Design the bed on which one rotary table of a large boring mill slides 2,000 mm, in a pit under telescopic covers that fold to 460 mm at each end; we need 24 a year, and our longest milling table takes 7 m. Measured from pit floor and centreline, the 1,830 mm long saddle floats on oil on two flat ways 650 mm up, 300 mm wide, with outer edges at ±900 mm, and 50 mm thick keepers reach 65 mm under those edges, 90 mm below the top. About 50 t moves, driven by a central ball screw 520 mm up with 56 kN (169 kN stalled), whose 130 mm nut lug stops on 50 mm buffers; the bed stands on 72 mm high wedges rated 20 t, must catch all way oil, and lets cables up 480 mm from mid-length, 380 mm off centre.

The bed must stay straight under 50 t and lose no oil. It is sand cast in GJL-300, stress relieved and milled, and its ways are ground. Its length is 1,830 + 2,000 + 2 x 460 = 4,750 mm, so it fits the milling table in one piece.

- **Ways:** each is 90 mm thick and overhangs its web by 80 mm, which leaves the keepers 15 mm of room.
- **Underside:** ribs 25 mm thick divide it into rooms that open downward.
- **Wedges:** there are eight, at ±950 mm. The worst one carries about 14 t, an estimate still to be tested.
- **Screw:** its two walls stand 2,000 + 130 + 2 x 50 = 2,230 mm apart. Two 30 mm gussets brace the motor's wall against the stalled thrust. Two more brace the far wall, which takes the same 169 kN when the lug stalls on its buffer: alone it would see 169,000 x 120 / (440 x 40² / 6) = 173 N/mm² at its foot, and more beside the buffer, which is too much for GJL-300. They stand at ±118 mm, so that one lies straight behind the buffer, and run 540 mm back, past the next rib. That one presses on the rib, 535 mm behind the wall, and the wall's foot lifts the trough's 30 mm floor with 169,000 x 120 / 535 = 38 kN, 100 mm from the rib in front: 38,000 x 100 / (440 x 30² / 6) = 58 N/mm², a fifth of what breaks GJL-300.
- **Oil:** a trough between the ways and a gutter outside each lead to one G1 drain. The end dams are 50 mm high and the cable hole's rim 70 mm, so oil can't rise into the hole. The gutters' lips begin at ±895 mm, so what drips from the ways' edges at ±900 mm lands on top of the lip, and from a flat top it could run off outside. Each lip's top is therefore milled to slope inward, from ±917 mm down 20 mm to its inner edge.

The model, in build123d:

```python
"""Table bed."""

import math
from build123d import *

X, Y, Z = Vector(1, 0, 0), Vector(0, 1, 0), Vector(0, 0, 1)
ADD = Mode.ADD
CUT = Mode.SUBTRACT
HERE = Location()
SIDES = (-1, 1)


def frame(origin, z_dir, x_dir=None):
    """The place whose z axis is z_dir."""
    return Plane(origin, x_dir or (Y if abs(z_dir.X) > 0.9 else X), z_dir).location


def spread(first, last, count):
    return [first + (last - first) * k / (count - 1) for k in range(count)]


def grid(xs, ys, zs):
    """Every point with one of the xs, ys and zs; each may be a single number."""
    xs, ys, zs = (v if isinstance(v, (list, tuple)) else [v] for v in (xs, ys, zs))
    return [(x, y, z) for x in xs for y in ys for z in zs]


def circle(diameter, count, z=0, start=0):
    turns = [math.radians(start + 360 * k / count) for k in range(count)]
    return [(diameter / 2 * math.cos(a), diameter / 2 * math.sin(a), z) for a in turns]


def about(middle, size):
    return middle - size / 2, middle + size / 2


class Bolts:
    """A pattern of like screws. seats: where the heads bear; out: the way they come out; grip: the thickness clamped."""

    def __init__(self, d, length, grip, out, seats, kind="Screw", reach=20, aside=0):
        self.d, self.length, self.grip, self.out, self.seats, self.kind = d, length, grip, out, seats, kind
        self.reach = reach  # how far it comes along its axis before it enters its hole
        self.aside = aside  # further moves, from there outward; a number: that far away from the pattern's middle

    def at(self, place):
        seats = [(place * Pos(seat)).position for seat in self.seats]
        out = (place * Pos(self.out)).position - place.position
        return Bolts(self.d, self.length, self.grip, out, seats, self.kind, self.reach, self.aside)

    def clear(self, sink=0):
        """Cuts the clearance holes, with counterbores sink deep."""
        steps = [(CLEARANCE[self.d], -self.out, self.grip)] + [(HEAD[self.d] + 2, self.out, sink)] * (sink > 0)
        add([Solid.make_cylinder(d / 2, length, Plane(frame(seat, way))) for d, way, length in steps for seat in self.seats], mode=CUT)

    def holes(self, depth=None):
        """Diameter, mouths, way and depth of the tapped holes in the piece underneath."""
        return self.d, [Vector(seat) - self.out * self.grip for seat in self.seats], -self.out, depth or self.length - self.grip + self.d / 2

    def tap(self, depth=None):
        rods(*self.holes(depth), CUT)

    def threads(self, depth=None):
        """The tapped holes as a bought unit lists them."""
        reach = self.grip + depth if depth else self.length + self.d / 2
        ends = [(Vector(seat) - self.out * self.grip, Vector(seat) - self.out * reach) for seat in self.seats]
        return [thread(False, self.d, PITCH[self.d], mouth, floor) for mouth, floor in ends]


def thread(male, d, pitch, start, end):
    return {"male": male, "d": d, "pitch": pitch, "from": list(start), "to": list(end)}


CLEARANCE = {5: 5.5, 6: 6.6, 8: 9, 10: 11, 12: 13.5, 16: 17.5, 20: 22, 24: 26, 30: 33}
HEAD = {5: 8.5, 6: 10, 8: 13, 10: 16, 12: 18, 16: 24, 20: 30, 24: 36, 30: 45}
PITCH = {5: 0.8, 6: 1, 8: 1.25, 10: 1.5, 12: 1.75, 16: 2, 20: 2.5, 24: 3, 30: 3.5}
HOUSING_FIT = 0.02
PORTS = {"G1/4": (13.16, 1.337), "G1/2": (20.96, 1.814), "G1": (33.25, 2.309)}  # ISO 228: diameter and pitch
V_STROKE = 2000
WAY_W, WAY_T, WAY_OVERHANG = 300, 90, 70
WEDGE = (250, 160, 72)  # up to 14 t stand on each, under a loaded table at the end of its stroke
WAY_Z, WAY_EDGE, TROUGH_Z = 650, 900, 400
BED_FOOT, FOOT_T, FOOT_BOLT_Y, BED_WALL, RIB = 1010, 60, 950, 30, 25
WEDGE_BOLT = Bolts(24, 90, FOOT_T, Z, [(0, 0, WEDGE[2] + FOOT_T)])
BUFFER_H = 50
BUFFER_STUD = 28
GUTTER_EDGE, GUTTER_TOP, SEAT_H = 920, 470, 10  # the gutters catch what leaves the keepers; machined seats stand proud of the casting
LIP_RIM, LIP_FALL = 3, 20  # inside a narrow rim the gutters' lips slope inward: what drips from the ways' edges lands there
BED_DRAIN, DAM_Z = frame((150, GUTTER_EDGE, TROUGH_Z + 22), Y), TROUGH_Z + 50  # a dam at each end keeps the oil in
BAR_HOLE_D, BAR_HOLE_Z = 100, 240  # for lifting bars
JOURNAL = 50
TAIL_BEARING = (JOURNAL, 90, 20)
LANTERN_FOOT_T = 25
LANTERN_BOLTS = Bolts(16, 50, LANTERN_FOOT_T, -Z, grid((-120, 120), (-60, 60), 0))
SCREW_WALL = 40
LUG_L = 130
BUFFER_OFFSET = 118
GUSSET = (153, 183)  # on each side of the motor's lantern: they lead a stalled drive's thrust to the next rib with about 25 N/mm2
TAIL_GUSSET = about(BUFFER_OFFSET, 30)  # on each side of the tail bearing: one stands straight behind the far buffer
NUT_HOME = LANTERN_FOOT_T + SCREW_WALL + BUFFER_H  # the nut's seat at the motor's end of the stroke


class BallScrew:
    def __init__(self, d, lead, stroke, nut, flange, buffer=(BUFFER_OFFSET, 0)):
        self.d, self.lead, self.stroke, self.nut, self.flange, self.buffer = d, lead, stroke, nut, flange, buffer

    @property
    def length(self):
        return NUT_HOME + self.stroke + LUG_L + BUFFER_H

    @property
    def nut_bolts(self):
        """DIN 69051-5, pattern 2: four holes 30 degrees apart on each side, clear of the flange's flats."""
        return Bolts(12, 40, 20, -Z, [seat for angle in spread(-45, 45, 4) for seat in circle(self.flange - 20, 2, -20, angle)])


COVER_T = 3
COVER_BED_BOLTS = Bolts(8, 16, COVER_T, -X, grid(-COVER_T, (-700, 700), WAY_Z - 50))
TABLE_BED_L = 4750
TABLE_BED_WEDGES = [Pos(x, side * FOOT_BOLT_Y, 0) * Rot(0, 0, 90 - 90 * side) for x in spread(-2010, 2010, 4) for side in SIDES]
V_CHAIN, V_CHAIN_Y = (130, 46, 100), -380  # width, height and radius; it lies in the bed's trough
V_CHAIN_AT = Pos(0, V_CHAIN_Y, TROUGH_Z + 2)  # its fixed end, at the bed's middle
CHAIN_BOLTS = Bolts(8, 25, 10, Z, grid(30, (-57, 57), 10))
V_RISER = (480, V_CHAIN_Y)  # hoses and cables come up through the trough's floor here
V_SCREW, V_SCREW_Z = BallScrew(63, 12, V_STROKE, 95, 135), 520
V_DRIVE = frame((-(V_STROKE + LUG_L) / 2 - NUT_HOME, 0, V_SCREW_Z), X)  # in the table bed's frame


def block(x, y, z, mode=ADD, at=((0, 0, 0),)):
    """A box between the limits x, y and z, repeated at each place."""
    with Locations(*at), Locations((sum(x) / 2, sum(y) / 2, sum(z) / 2)):
        Box(*(abs(b - a) for a, b in (x, y, z)), mode=mode)


def rods(d, starts, way, length, mode=ADD):
    """A cylinder from each start."""
    with Locations(*[frame(start, way) for start in starts]):
        Cylinder(d / 2, length, align=(Align.CENTER, Align.CENTER, Align.MIN), mode=mode)


def outline(corners):
    """A face from corners (u, v) or (u, v, radius)."""
    points, edges, ends = [Vector(c[0], c[1]) for c in corners], [], []
    for k, (point, corner) in enumerate(zip(points, corners)):
        radius = corner[2] if len(corner) > 2 else 0
        back, on = (points[k - 1] - point).normalized(), (points[(k + 1) % len(points)] - point).normalized()
        half = math.radians(back.get_angle(on)) / 2
        reach = radius / math.tan(half)
        ends.append((point + back * reach, point + on * reach))
        if radius:
            edges.append(Edge.make_three_point_arc(ends[-1][0], point + (back + on).normalized() * (radius / math.sin(half) - radius), ends[-1][1]))
    edges += [Edge.make_line(ends[k - 1][1], ends[k][0]) for k in range(len(ends)) if (ends[k - 1][1] - ends[k][0]).length > 1e-6]
    return Face(Wire(edges))


def prisms(axis, sections, span, mode=ADD):
    """Outlines drawn out along an axis; their corners are (y, z), (x, z) or (x, y)."""
    plane, way = {"x": (Plane.YZ, X), "y": (Plane.XZ, Y), "z": (Plane.XY, Z)}[axis]
    extrude([Pos(way * min(span)) * (plane * outline(corners)) for corners in sections], abs(span[1] - span[0]), dir=way, mode=mode)


def prism(axis, corners, span, mode=ADD):
    prisms(axis, [corners], span, mode)


def rounded(u, v, radius):
    """Corners of a rectangle between the limits u and v."""
    return [(u[0], v[0], radius), (u[1], v[0], radius), (u[1], v[1], radius), (u[0], v[1], radius)]


def turned(profile, mode=ADD, at=HERE):
    """A profile of (radius, z) revolved about the z axis of a place."""
    revolve(at * (Plane.XZ * outline(profile)), at.z_axis, mode=mode)


def rooms(x, y, z, counts, way, wall, window=None):
    """Cores out a box as rooms between ribs; each opens along way through the wall, whole or by a round window."""
    sizes = [(b - a - RIB * (n - 1)) / n for (a, b), n in zip((x, y, z), counts)]
    middles = grid(*([a + size / 2 + k * (size + RIB) for k in range(n)] for (a, _), size, n in zip((x, y, z), sizes, counts)))
    plane = Plane(frame((0, 0, 0), way))
    wide, high, deep = (abs(Vector(sizes).dot(axis)) for axis in (plane.x_dir, plane.y_dir, way))
    core = Solid.extrude(outline(rounded(about(0, wide), about(0, high), 20)), Z * (deep + (0 if window else wall)))
    with Locations(*[frame(Vector(middle) - way * deep / 2, way) for middle in middles]):
        add(core, mode=CUT)
    if window:
        rods(window, middles, way, deep / 2 + wall, CUT)


def buffer_seat(place, depth=BUFFER_STUD + 4):
    with Locations(place):
        rods(10, [(0, 0, 0)], -Z, depth, CUT)


def housing_bore(bearing):
    return round(bearing[1] - HOUSING_FIT, 2)


def lead_in(d, place, size=2):
    """Chamfers the mouth of a bore that runs along the z axis of a place."""
    turned([(0, 0), (d / 2 + size, 0), (d / 2, size), (0, size)], CUT, place)


def port(size, place, depth):
    """A pipe thread whose mouth lies at the place and looks along its z axis."""
    with Locations(place):
        rods(PORTS[size][0], [(0, 0, 0)], -Z, depth, CUT)


def flat(axis, corners, span, tapped=(), cleared=()):
    """A plate or a folded section, with the holes of its patterns."""
    with BuildPart() as piece:
        prism(axis, corners, span)
        for bolts in tapped:
            bolts.tap()
        for bolts in cleared:
            bolts.clear()
    return piece.part


def bed_casting(length, bays, wedges):
    """A bed along x: two flat ways, an oil trough between them, a gutter outside each, ribbed rooms open below, and feet."""
    span, low, web = about(0, length), WEDGE[2], WAY_EDGE - WAY_OVERHANG - SEAT_H
    inner, under, floor = WAY_EDGE - WAY_W + SEAT_H, WAY_Z - WAY_T, TROUGH_Z - BED_WALL
    foot, lip = low + FOOT_T - SEAT_H, GUTTER_EDGE - RIB
    half = [(BED_FOOT, low), (BED_FOOT, foot, 8), (web, foot, 20), (web, floor, 15), (GUTTER_EDGE, floor, 15), (GUTTER_EDGE, GUTTER_TOP, 2), (GUTTER_EDGE - LIP_RIM, GUTTER_TOP), (lip, GUTTER_TOP - LIP_FALL), (lip, TROUGH_Z),
            (web, TROUGH_Z), (web, under), (WAY_EDGE, under), (WAY_EDGE, WAY_Z), (inner - SEAT_H, WAY_Z), (inner - SEAT_H, under), (inner, under - SEAT_H), (inner, TROUGH_Z, 20)]
    prism("x", half + [(-y, *rest) for y, *rest in half[::-1]], span)
    block(about(0, RIB), (-lip, lip), (TROUGH_Z, DAM_Z), at=grid(about(0, length - RIB), 0, 0))
    inside = about(0, length - 100)
    rooms(inside, about(0, 2 * inner), (low + FOOT_T, floor), (bays, 2, 1), -Z, FOOT_T)
    for side in SIDES:
        rooms(inside, sorted((side * (inner + BED_WALL), side * (web - BED_WALL))), (low + FOOT_T, under), (bays, 1, 1), -Z, FOOT_T)
        block(about(BED_DRAIN.position.X, 110), (side * inner, side * web), (floor, GUTTER_TOP + 10))  # a duct joins the gutter to the trough
        block(about(BED_DRAIN.position.X, 60), (side * (inner - 20), side * web), (TROUGH_Z, GUTTER_TOP - 15), CUT)
    bay = (length - 100 + RIB) / bays
    rods(BAR_HOLE_D, grid(about(0, bay * (bays - 3)), -web, BAR_HOLE_Z), Y, 2 * web, CUT)
    with Locations(*wedges):
        rods(80, [(0, 0, foot)], Z, SEAT_H)
        WEDGE_BOLT.clear()
    port("G1", BED_DRAIN, RIB)


def cover_frames(length):
    """At both end faces of a bed or slide that lies along x, pointing to its middle."""
    return [Rot(0, 0, angle) * Pos(-length / 2, 0, 0) for angle in (0, 180)]


def buffer_places(screw):
    return [Pos(*screw.buffer, LANTERN_FOOT_T + SCREW_WALL), frame((*screw.buffer, screw.length), -Z)]


def screw_walls(screw, drive, across, high):
    """The two walls that carry a ball screw's lantern, tail bearing and buffers."""
    with Locations(drive):
        block(across, high, (0, SCREW_WALL), at=grid(0, 0, (LANTERN_FOOT_T, screw.length)))
        rods(screw.flange + 10, [(0, 0, LANTERN_FOOT_T)], Z, SCREW_WALL, CUT)
        rods(housing_bore(TAIL_BEARING), [(0, 0, screw.length)], Z, SCREW_WALL, CUT)
        LANTERN_BOLTS.tap(SCREW_WALL)
        for place in buffer_places(screw):
            buffer_seat(place, SCREW_WALL)
    lead_in(housing_bore(TAIL_BEARING), drive * Pos(0, 0, screw.length), 1)


def thrust_gussets(drive, high, behind, before=0, across=GUSSET):
    """Brace a screw's wall, from so far behind it to so far before it."""
    (foot, top), back, front = high, LANTERN_FOOT_T, LANTERN_FOOT_T + SCREW_WALL
    corners = [(foot, back - behind), (foot + 20, back - behind), (top, back - 20), (top, front), (foot, front + before)]
    with Locations(drive):
        for side in SIDES:
            add(flat("x", corners, [side * x for x in across]))


with BuildPart() as bed:
    bed_casting(TABLE_BED_L, 7, TABLE_BED_WEDGES)
    thrust_gussets(Rot(0, 0, 180) * V_DRIVE, (TROUGH_Z - V_SCREW_Z, 115), 540, across=TAIL_GUSSET)  # the far wall's; they come first, so that the buffer's hole stays open
    screw_walls(V_SCREW, V_DRIVE, (-220, 220), (TROUGH_Z - V_SCREW_Z, 115))
    thrust_gussets(V_DRIVE, (TROUGH_Z - V_SCREW_Z, 115), 540, 120)
    block((-V_STROKE / 2 - 200, 80), about(V_CHAIN_Y, V_CHAIN[0] + 20), (TROUGH_Z, V_CHAIN_AT.position.Z))  # the drag chain lies here
    CHAIN_BOLTS.at(V_CHAIN_AT).tap()
    rods(150, [(*V_RISER, TROUGH_Z)], Z, GUTTER_TOP - TROUGH_Z)
    rods(100, [(*V_RISER, GUTTER_TOP)], -Z, GUTTER_TOP - BAR_HOLE_Z, CUT)
    with Locations(*cover_frames(TABLE_BED_L)):
        COVER_BED_BOLTS.tap()

result = bed.part
```
